When a spray drone's arm is swung open, two half shells meet round its 40 mm tube. This part locks them together, by hand and without tools. Distances run back toward the hinge from the shells' outer end.

- Closed, the shells form a 44.6 mm cylinder. They carry a right-hand trapezoidal thread, 48 mm over its crests, 6 mm pitch, 30° flanks and crests 1.6 mm wide, from 9 to 42 mm.
- Their last 6.5 mm taper at 8° to the axis.
- When unlocked, the part waits on the tube beyond the shells and must not slide about.
- A hose passes 32 mm below the tube's axis.
- The joint carries 62 N m of bending and 6 N m about the hinge pin. It must stay free of play as it wears.
- Rain, dust and spray liquid. 6,000 a year.

Play is the main enemy, so the thread only pulls and a cone does the clamping. An 8° seat inside the collar wedges both shells onto the tube.

A relief behind the thread gives the cutting tool its run-out. It reaches 2 mm into the cone, so a worn or swollen collar can draw up that much further, 0.56 mm on diameter, and the seat still bears on 4.5 mm.

The body is moulded in PA6-GF30, which does not corrode. The thread is cut afterwards on a lathe, so the mould needs no unscrewing core. Thread clearance is 0.2 mm on the radius.

The collar is 54 mm across and 62 mm long, clear of the hose, with 30 flutes for wet hands. A 42.5 mm groove near its narrow end holds a 40 × 1.5 O-ring, squeezed 0.25 mm against the tube, which keeps the unlocked collar in place.

CAD program (FreeCAD, mm):

```python
"""Lock collar. Along z from its mouth; without thread it is the moulding."""

import math
import FreeCAD as App
import Part
from FreeCAD import Vector

TUBE_D = 40
SHELL_D = 44.6
CONE_LENGTH, CONE_ANGLE = 6.5, 8  # on the ends of both half shells; the collar seats on it and closes them on the tube
THREAD_D = 48
THREAD_PITCH = 6
THREAD_START = 15
THREAD_CREST, THREAD_PLAY, RELIEF_D, COLLAR_RELIEF = 1.6, 0.2, 48.7, 9
COLLAR_START, COLLAR_LENGTH, COLLAR_D, COLLAR_BORE_DEPTH, COLLAR_CONE = 58, 62, 54, 49.6, 33
COLLAR_RESERVE = 2  # the relief runs so far into the cone, and a swollen or worn collar still draws up on it
RING_GROOVE = 2
RING_GROOVE_D = 42.5
RING_Z = 53
EZ = Vector(0, 0, 1)


def tan(angle):
    return math.tan(math.radians(angle))


def pin(start, way, d, length):
    """A round boss or hole from start along way."""
    return Part.makeCylinder(d / 2, length, start, way)


def outline(points):
    """A closed polygon of (radius, z) points on the XZ plane."""
    corners = [Vector(x, 0, z) for x, z in points]
    return Part.makePolygon(corners + corners[:1])


def spin(points):
    """Revolves (radius, z) points about z."""
    return Part.Face(outline(points)).revolve(Vector(0, 0, 0), EZ, 360)


GROOVE_R, GROOVE_FLOOR = THREAD_D / 2 + THREAD_PLAY, THREAD_CREST + THREAD_PLAY
GROOVE_Z = (THREAD_START - COLLAR_START) % THREAD_PITCH  # where the collar's groove crosses its +x side
thread = True

r, neck, bore, grip = COLLAR_D / 2, TUBE_D / 2 + 0.2, SHELL_D / 2 + THREAD_PLAY, 47
cone = [(SHELL_D / 2 - z * tan(CONE_ANGLE), COLLAR_CONE + z) for z in (CONE_LENGTH + 1.5, 0)]
part = spin([(bore + 1, 0), (r, 0), (r - 0.5, grip), (r - 1.2, grip + 5), (neck + 2.4, COLLAR_LENGTH), (neck + 0.15, COLLAR_LENGTH),
             (neck, COLLAR_BORE_DEPTH), (cone[0][0] - 0.1, COLLAR_BORE_DEPTH), *cone, (bore, COLLAR_CONE), (bore + 0.35, 0.6)])
flute = pin(Vector(r + 0.8, 0, 4), Vector(-0.012, 0, 1), 2.8, grip + 4)
part = part.cut([flute.rotated(Vector(0, 0, 0), EZ, angle) for angle in range(0, 360, 12)])
if thread:
    part = part.cut(pin(Vector(0, 0, COLLAR_CONE + COLLAR_RESERVE), -EZ, RELIEF_D, COLLAR_RELIEF + COLLAR_RESERVE))
    part = part.cut(pin(Vector(0, 0, RING_Z - RING_GROOVE / 2), EZ, RING_GROOVE_D, RING_GROOVE))
    inner, mouth = bore - 0.3, GROOVE_FLOOR / 2 + (GROOVE_R - bore + 0.3) * tan(30)
    section = outline([(inner, -mouth), (GROOVE_R, -GROOVE_FLOOR / 2), (GROOVE_R, GROOVE_FLOOR / 2), (inner, mouth)])
    helix = Part.makeHelix(THREAD_PITCH, THREAD_PITCH, inner)
    groove = Part.Wire(helix.Edges).makePipeShell([section], True, True)
    for z in range(GROOVE_Z - 2 * THREAD_PITCH, COLLAR_CONE - COLLAR_RELIEF + 1, THREAD_PITCH):
        part = part.cut(groove.translated(Vector(0, 0, z)))

result = part
Part.show(result)
```
